- Anchors a bundle of wires and air tubes, up to 13 mm thick, beside a robot's moving joints, so that the twist stays in the free length between anchors.
- The bundle is held by one or two 3.6 mm cable ties, which must not slide along or off.
- Mounting: two M3 threads 14 mm apart, in the middle of a raised pad about 24 mm long on their line and 9 mm wide, which is milled over Ø28 and stands 4 mm or more above the casting, or on two hexagon spacers 5.5 mm across flats.
- The bundle runs at right angles to the line of the threads and pulls with about 10 N.
- Edges must not cut ties or insulation.
- Five per robot, 2,500 a year.

All five places can share one flat piece, which I laser-cut from 1.5 mm DC01, tumble smooth and zinc-plate.

The foot is 8 x 22 mm with two 3.4 mm holes, and fits on the raised pad. This ends at most 5 mm from the line of the threads and the first gap starts at 6.75 mm, so a tie passes freely under the tongue. From it a 7 mm tongue runs along the bundle. Crossbars 12 mm wide stand 8 mm apart and leave two gaps of 4.5 mm. A tie drops into a gap and cannot slide either way. The second gap is there for a second tie, or to choose the better place.

A 10 N pull at the outer tie, 13 mm from the foot, bends the tongue with 130 / 2.6 = 50 MPa, which mild steel takes easily. Corners are rounded by 0.8 mm for the sake of the insulation.

The model, in OpenSCAD:

```openscad
// Tie plate.

$fn = 96;

CLEAR_3 = 3.4;
BRACKET_T = 1.5;
BRACKET_W = 7;
BRACKET_FOOT = [8, 22];
BRACKET_PITCH = 14;
TIES = [9, 17];
TIE_PITCH = 8;
CROSSBAR = [3.5, 12];
BRACKET_HOLES = [[0, -BRACKET_PITCH / 2], [0, BRACKET_PITCH / 2]];
CORNER_R = 0.8;

module discs(d, spots = [[0, 0]]) {
    for (p = spots)
        translate(p) circle(d = d);
}

// Rounds the outer and the inner corners alike.
module rounded(r) {
    offset(r = -r) offset(r = 2 * r) offset(delta = -r) children();
}

// A foot with two screw holes, and a tongue with a crossbar on each side of a cable tie.
module bracket_blank(ties) {
    difference() {
        rounded(CORNER_R) {
            square(BRACKET_FOOT, center = true);
            translate([0, -BRACKET_W / 2])
                square([ties[len(ties) - 1] + TIE_PITCH / 2, BRACKET_W]);
            for (x = ties, s = [-1, 1])
                translate([x + s * TIE_PITCH / 2, 0])
                    square(CROSSBAR, center = true);
        }
        discs(CLEAR_3, BRACKET_HOLES);
    }
}

linear_extrude(BRACKET_T) bracket_blank(TIES);
```
